- Carries a mower's electronics across its closed rear bay.
- Datum: the middle of the front wall's inner face, at floor level.
- Side walls 312 to each side, with M6 holes 30 behind / 179 up and 36 behind / 155 up.
- A lip overhead: underside 194 up, reaching 46 back.
- On the front wall: M8 bolt heads 8.1 high, at 140 to each side, 121 up; a row of cable glands 96.5 up, whose leads come into the bay.
- On each side wall: the head of an M8 bolt that carries the bay's rear, 8.1 high, 89 behind / 121 up. On the left wall also a contactor on two M6 screws, its middle 89 behind / 149 up, its foot from 55 to 123 behind, reaching 58 into the bay.
- To carry: two motor drivers (124 wide, M4 screws 114 apart), a 200 × 76 board (six M3 points, 95 apart along and 66 across), a receiver (54 wide, M4, 44 apart) and a fuse holder 22 wide (M5).
- Up to 80 W of heat in the bay; strong vibration.
- 300 a year; it must come out for repairs.

The units add up to 524 mm of width, so they fit in one row on a plate between the side walls. I laser-cut it from 5 mm 5052-H32, which spreads the drivers' heat and folds at a 6 mm inside radius.

It is 622 wide, leaving 1 mm a side for shims. The 38 mm flanges at the ends take the four M6 side screws. These alone don't release the plate: upright, it must go 37 back to leave the lip, but its left flange meets the contactor after 8, and both flanges meet the side walls' M8 heads after 33. For a repair, take out the contactor's two screws as well: six fasteners in all. Then draw the plate 20 back, tip its top 20 further back and slide it out up that slope. Its top edge is then 9 + 20 + 20 = 49 behind the front wall, past the lip's 46; level with the tops of the M8 heads, 130 up, the flanges reach 74 behind, and the heads begin at 80. Those two bolts stay in and hold the bay. Its face stands 9 from the front wall and clears the 8.1 bolt heads. It is 86 high, from 106 to 192 above the floor: under the lip by 2, and above the glands so that their leads pass below.

At 5 mm the sheet gives an M4 screw seven turns of thread, so drivers and receiver need no nuts. Those holes, and the board's M3, are drilled and tapped after folding.

The model, in OpenSCAD:

```openscad
// Electronics plate. x to the right, y forward, z up, from the machine's origin: the brief's datum lies at (0, -298, 242).

$fn = 96;
eps = 0.1;

SIDES = [-1, 1];  // left, right
CLEAR_5 = 5.5;  // clearance holes
CLEAR_6 = 6.6;
TUBE = 30;
RAIL_X = 330;
RAIL_IN = RAIL_X - TUBE / 2;
PANEL_T = 2;
SHIM_T = 1;  // shims, chosen at assembly, take up what welding and folding leave
BAY_OUT = RAIL_IN - SHIM_T;
BAY_HALF = BAY_OUT - PANEL_T;
PLATE_Y = -307;
PLATE_Z = 391;
PLATE_H = 86;
PLATE_T = 5;
PLATE_FLANGE = 38;
PLATE_HALF = BAY_HALF - SHIM_T;
PLATE_BOLTS = [[-328, 421], [-334, 397]];
DRIVER_X = 228;
CONTROL_FUSE_X = -135;
RECEIVER_X = 135;
BOARD_X = 0;
UNIT_Z = 387;
DRIVER_SPAN = 114;
RECEIVER_SPAN = 44;
BOARD_L = 200;
BOARD_W = 76;
BOARD_HOLES = [for (a = [-1, 0, 1], b = SIDES) [a * (BOARD_L / 2 - 5), b * (BOARD_W / 2 - 5)]];
UNIT_SCREW_XS = [
    for (unit = [[-DRIVER_X, DRIVER_SPAN], [DRIVER_X, DRIVER_SPAN], [RECEIVER_X, RECEIVER_SPAN]], s = SIDES)
        unit[0] + s * unit[1] / 2
];
BEND_R = PLATE_T + 1;  // inside radius

back = PLATE_Y - PLATE_FLANGE;

// A rectangle from y = low to y = high, with its two high corners rounded.
module rounded(half, low, high, r) {
    hull() {
        translate([-half, low]) square([2 * half, 1]);
        for (s = SIDES) translate([s * (half - r), high - r]) circle(r);
    }
}

// Section of the sheet, with a flange folded back at each end.
module folded() {
    difference() {
        rounded(PLATE_HALF, back, PLATE_Y, BEND_R + PLATE_T);
        rounded(PLATE_HALF - PLATE_T, back - eps, PLATE_Y - PLATE_T, BEND_R);
    }
}

// A hole through the face of the plate.
module face_hole(x, z, r) {
    translate([x, PLATE_Y - PLATE_T / 2, z])
        rotate([90, 0, 0])
            cylinder(r = r, h = PLATE_T + 2 * eps, center = true);
}

difference() {
    translate([0, 0, PLATE_Z - PLATE_H / 2])
        linear_extrude(PLATE_H) folded();

    // through both flanges
    for (p = PLATE_BOLTS)
        translate([0, p[0], p[1]])
            rotate([0, 90, 0])
                cylinder(d = CLEAR_6, h = 2 * (PLATE_HALF + eps), center = true);

    for (x = UNIT_SCREW_XS) face_hole(x, UNIT_Z, 2);  // tapped M4
    for (h = BOARD_HOLES) face_hole(BOARD_X + h[0], UNIT_Z + h[1], 1.5);  // tapped M3
    face_hole(CONTROL_FUSE_X, UNIT_Z, CLEAR_5 / 2);
}
```
